- The job: close the front of a servo motor round its shaft, hold the shaft seal and keep the front bearing's outer ring in place. It must come out from the front with the motor closed.
- Datum: motor's mounting face, z rearward.
- Flange: recess floor at z = 3; bore of 75 down to a floor at z = 5.8; M50 x 1 thread from z = 7.1 to 11.9.
- O-ring 52 x 2 against a flange face at z = 7.1.
- Bearing: outer ring 47 across, front face at z = 13; touch it only outside 40 across.
- Seal: 20 x 35 x 6. Shaft: 20 across.
- A circlip turns with the shaft at z = 11.8 to 13, reaching 13.5 from the axis.
- Thrust and preload: 181 N forward.
- Water jets from the front; nothing may stand above the recess floor.
- Yearly need: 6,000.

One piece does all three jobs. I turn it from 6061-T6 bar, cutting pilot, thread, clamping face and seal seat in one chucking, so the seal runs true to the shaft.

The rim is 74.95 across and 2.5 thick, flush with the recess floor. Its back stops 0.3 mm above the flange's step, so the cap seats on the bearing alone and its tightening force reaches the outer ring. The same back face leaves 1.6 mm for the 2 mm O-ring, a 20% squeeze.

The seal goes in from the rear against a 1.5 mm lip, which has a 20.6 hole for the shaft. Its seat is 35 across, so the circlip, 27 across its lugs, turns freely behind the seal. The clamping face starts at 41 across, clear of the bearing's shield.

Two 3 mm holes on a 70 circle take a pin spanner. They lie outside the O-ring, so they open no leak.

CAD program (CadQuery, mm):

```python
"""Bearing cap."""

import cadquery as cq

RECESS_Z = 3
LEAD_IN = 0.5
FRONT_Z = 13  # 6204, shielded, clearance C3, rated 13.5 kN or more; clamped, so it takes the thrust both ways
SEAL_D = 35
SEAL_Z = 4.5
SHAFT_HOLE = 20.6
CAP_D = 75
CAP_T = 2.5
CAP_PLAY = 0.05
CAP_THREAD = 50
CAP_CHAMFER = 0.8
RELIEF_W = 1.6
CAP_NECK_D = CAP_THREAD - 1.6
CAP_BACK_Z = RECESS_Z + CAP_T
SPANNER_HOLE = 3
SPANNER_CIRCLE = 70
SHOULDER_D = 41


SPANNER_SPOTS = [(side * SPANNER_CIRCLE / 2, 0) for side in (1, -1)]


def bearing_cap_outside():
    """The turned outline of thread and rim, from the face that clamps the bearing."""
    thread, neck, rim = CAP_THREAD / 2, CAP_NECK_D / 2, (CAP_D - CAP_PLAY) / 2
    return [
        (thread - CAP_CHAMFER, FRONT_Z),
        (thread, FRONT_Z - CAP_CHAMFER),
        (thread, CAP_BACK_Z + RELIEF_W),
        (neck, CAP_BACK_Z + RELIEF_W),
        (neck, CAP_BACK_Z),
        (rim - LEAD_IN, CAP_BACK_Z),
        (rim, CAP_BACK_Z - LEAD_IN),
        (rim, RECESS_Z),
    ]


def bearing_cap_bore():
    """The turned outline of the seal's seat and the shaft's hole, from the same face."""
    seal, relief = SEAL_D / 2, FRONT_Z - 0.5
    return [
        (SHOULDER_D / 2, FRONT_Z),
        (SHOULDER_D / 2, relief),
        (seal + 0.3, relief),
        (seal, relief - 0.8),
        (seal, SEAL_Z),
        (SHAFT_HOLE / 2, SEAL_Z),
        (SHAFT_HOLE / 2, RECESS_Z),
    ]


spanner_holes = cq.Workplane("XY").pushPoints(SPANNER_SPOTS).circle(SPANNER_HOLE / 2).extrude(FRONT_Z)

cap = (
    cq.Workplane("XZ")
    .polyline(bearing_cap_outside() + bearing_cap_bore()[::-1])
    .close()
    .revolve(360, (0, 0, 0), (0, 1, 0))
    .cut(spanner_holes)
)

result = cap
```
